This frame is the backbone of a bench robot's forearm, 150 a year, and carries 2.5 N at a plate 167 mm beyond the wrist, where the whole arm may sag 0.5 mm. With x from the elbow axis and z from the covers' seam, a 30 mm elbow stem lands at z 13, tapped M3 on a 16 mm square; the wrist motor (50 mm square, 22 mm high, shaft down) stands at x 47.6 and slides 2 mm each way; its belt runs at z 0.5 to −5.5 to a pulley at x 157.5, 47.4 mm across the belt; and the 54 mm wrist collar meets z −5 at x 205. A 36 mm wide drive board, a home sensor and a slip ring also mount here, inside covers with inner radii of 34.2 mm at the elbow and 27.2 mm at the wrist, whose ceiling falls from z 26.7 to 11.

The plate bends the frame with 2.5 N × 372 mm = 0.93 N m at the elbow, while motor, belts and board share a shallow cover. I therefore use an H section: belts under a deck, motor and board on it, and a deep web along each side. It is milled from 6061-T6 and anodised, since both faces are pocketed and the seats must stay parallel.

- **Webs:** 24.5 mm high between x 100 and 160, then stepped down under the falling ceiling.
- **Motor bay:** its floor is 3 mm below the deck's top. On the deck itself the motor would reach z 28 and hit the cover.
- **Thickness:** the deck is 2.5 mm under the board, but only 2 mm under the motor, which leaves 0.5 mm above the belt.
- **Pulley pocket:** 48.6 mm wide, so the belt has 0.6 mm on each side.
- **Slots:** motor and pulley axle slide to tighten the two belts.

CAD program (build123d, mm):

```python
"""Fore frame."""

import math
from build123d import *

FORE_L = 205
PITCH = 3
CORD = 0.38
FORE_DRIVE, WRIST_DRIVE = (16, 48, 106), (20, 43, 64)  # the wrist's two stages
WRIST_HOME_R = 15
SENSOR_HOLES = [(-8.5, 0), (8.5, 0)]
DRIVE_HOLES = [(-17, 13), (17, 13), (-1.5, -13)]
FORE_BOARD_X = 120
CAPSULE_HOLES = [(0, -6.8), (0, 6.8)]
MOUNT_T = 2.5
FORE_R = 36
WRIST_R = 29
FORE_KEEL, FORE_SOLE, FORE_SEAT, FORE_DECK, FORE_H, FORE_TOP, FORE_BAY = -10.5, -5, 3, 6, 13, 20, 26
FORE_POSTS = [(x, side * y) for x, y in ((82, 22), (178, 21)) for side in (-1, 1)]
SOLE_HOLES, KEEL_HOLES = [(12, -28), (12, 28)], [(122, -26.5), (122, 26.5)]
CUT = Mode.SUBTRACT
FACING = {"+Z": Rot(0, 0, 0), "-Z": Rot(180, 0, 0), "+X": Rot(0, 90, 0), "-X": Rot(0, -90, 0), "+Y": Rot(-90, 0, 0), "-Y": Rot(90, 0, 0)}


def polar(r, *angles):
    return [(r * math.cos(math.radians(a)), r * math.sin(math.radians(a))) for a in angles]


def square(pitch, x=0, y=0):
    return [(x + i * pitch / 2, y + j * pitch / 2) for i in (-1, 1) for j in (-1, 1)]


def tip_r(teeth):
    return teeth * PITCH / math.tau - CORD


def centres(pulley, wheel, belt):
    """The distance between the axes at which the belt is taut."""
    step, apart = tip_r(wheel) - tip_r(pulley), belt * PITCH / 2
    for _ in range(20):
        a = math.asin(step / apart)
        apart = ((belt - (pulley + wheel) / 2) * PITCH / 2 - a * step) / math.cos(a)
    return apart


def at(points, height, way="+Z"):
    """Places that face one way; points are (x, y), (y, z) or (x, z) across it."""
    return [Pos({"Z": (u, v, height), "X": (height, u, v), "Y": (u, height, v)}[way[1]]) * FACING[way] for u, v in points]


FORE_STEP_X = FORE_L - centres(*WRIST_DRIVE)
WRIST_MOTOR_X = FORE_STEP_X - centres(*FORE_DRIVE)
FLAT50 = 40
STEM_HOLES = square(16)
COLLAR_HOLES = polar(24.5, *range(-100, 101, 40))


def level(z):
    return Plane.XY.offset(z)


def block(x0, x1, y0, y1, z0, z1, mode=Mode.ADD):
    with Locations(((x0 + x1) / 2, (y0 + y1) / 2, (z0 + z1) / 2)):
        Box(abs(x1 - x0), abs(y1 - y0), abs(z1 - z0), mode=mode)


def patch(x0, x1, y0, y1, r=0, mode=Mode.ADD):
    with Locations(((x0 + x1) / 2, (y0 + y1) / 2)):
        RectangleRounded(x1 - x0, y1 - y0, r, mode=mode) if r else Rectangle(x1 - x0, y1 - y0, mode=mode)


def posts(points, d, start, end, axis="Z", mode=Mode.ADD):
    with Locations(*at(points, (start + end) / 2, "+" + axis)):
        Cylinder(d / 2, abs(end - start), mode=mode)


def holes(points, d, start, end, axis="Z"):
    posts(points, d, start, end, axis, CUT)


def slots(points, d, play, z0, z1, turn=0):
    with Locations(*at(points, z0)):
        add(Rot(0, 0, turn) * Pos(-play / 2, 0) * Solid.extrude(link(d / 2, d / 2, play), (0, 0, z1 - z0)), mode=CUT)


def link(r1, r2, length):
    """The outline round a circle at the origin and one further along x."""
    turn = math.degrees(math.acos((r1 - r2) / length))
    near = polar(r1, turn, 180, -turn)
    far = [(x + length, y) for x, y in polar(r2, -turn, 0, turn)]
    return Face(Wire([Edge.make_three_point_arc(*near), Edge.make_line(near[2], far[0]), Edge.make_three_point_arc(*far), Edge.make_line(far[2], near[0])]))


def fore_outline(inset):
    return link(FORE_R - inset, WRIST_R - inset, FORE_L)


motor_bay, wheel_r = (WRIST_MOTOR_X - 27.5, WRIST_MOTOR_X + 27.5), 24.3
with BuildPart() as frame:
    extrude(Pos(0, 0, FORE_KEEL) * fore_outline(2.1), FORE_TOP - FORE_KEEL)
    block(-40, -16, -40, 40, FORE_KEEL, FORE_TOP, CUT)
    for x0, x1, half in ((-40, 92, 40), (FORE_STEP_X, 300, wheel_r), (186, 300, 40)):
        block(x0, x1, -half, half, FORE_KEEL, FORE_SOLE, CUT)
    for x, z in ((100, 14), (160, FORE_DECK), (197, 1)):  # the webs step down under the cover
        block(x, 300, -40, 40, z, FORE_TOP, CUT)
    block(-40, 300, -FORE_BAY, FORE_BAY, FORE_H, FORE_TOP, CUT)
    for z, *room in ((FORE_DECK, motor_bay[0], 300, -FORE_BAY, FORE_BAY), (FORE_SEAT, *motor_bay, -FORE_BAY, FORE_BAY), (FORE_SOLE + 3, 183.5, 216, -14.5, 19)):
        with BuildSketch(level(z)):
            patch(*room, 3.5)
        extrude(amount=30, mode=CUT)
    slots(polar(10, -90), 7, 20, FORE_DECK, FORE_TOP, 90)  # the wires' way from the elbow
    with BuildSketch(level(FORE_SEAT - 2)):
        patch(-12, 100, -23.5, 23.5, 3.5)
    extrude(amount=-30, mode=CUT)
    with BuildSketch(level(FORE_DECK - MOUNT_T)):
        patch(78, 90, -25.5, 25.5, 3.5)
        patch(85, 150, -23.5, 23.5)
        patch(140, FORE_STEP_X + wheel_r, -wheel_r, wheel_r, 3.5)
    extrude(amount=-30, mode=CUT)
    holes(STEM_HOLES + FORE_POSTS, 3.4, 0, FORE_H)
    holes(STEM_HOLES, 6.2, 0, 3.5)
    for points, z in ((SOLE_HOLES, FORE_SOLE), (KEEL_HOLES, FORE_KEEL)):
        holes(points, 3, z, z + 7)
        holes(points, 2.5, z, z + 9)
    holes([(FORE_BOARD_X - x, -y) for x, y in DRIVE_HOLES] + [(FORE_L - WRIST_HOME_R, y) for y, _ in SENSOR_HOLES], 3, FORE_SOLE, FORE_DECK)
    slots([(WRIST_MOTOR_X, 0)], 22.4, 4, 0, FORE_DECK)  # motor and axle slide to tighten the belts
    slots(square(FLAT50, WRIST_MOTOR_X), 3.4, 4, 0, FORE_DECK)
    slots([(FORE_STEP_X - 1, 0)], 3.4, 3, 0, FORE_DECK)
    with Locations((FORE_L, 0)):
        holes([(0, 0)], 8.8, FORE_SOLE, FORE_DECK)
        holes(CAPSULE_HOLES, 2, FORE_SOLE, FORE_DECK)
        holes(COLLAR_HOLES, 2.7, FORE_SOLE, FORE_DECK)

result = frame.part
```
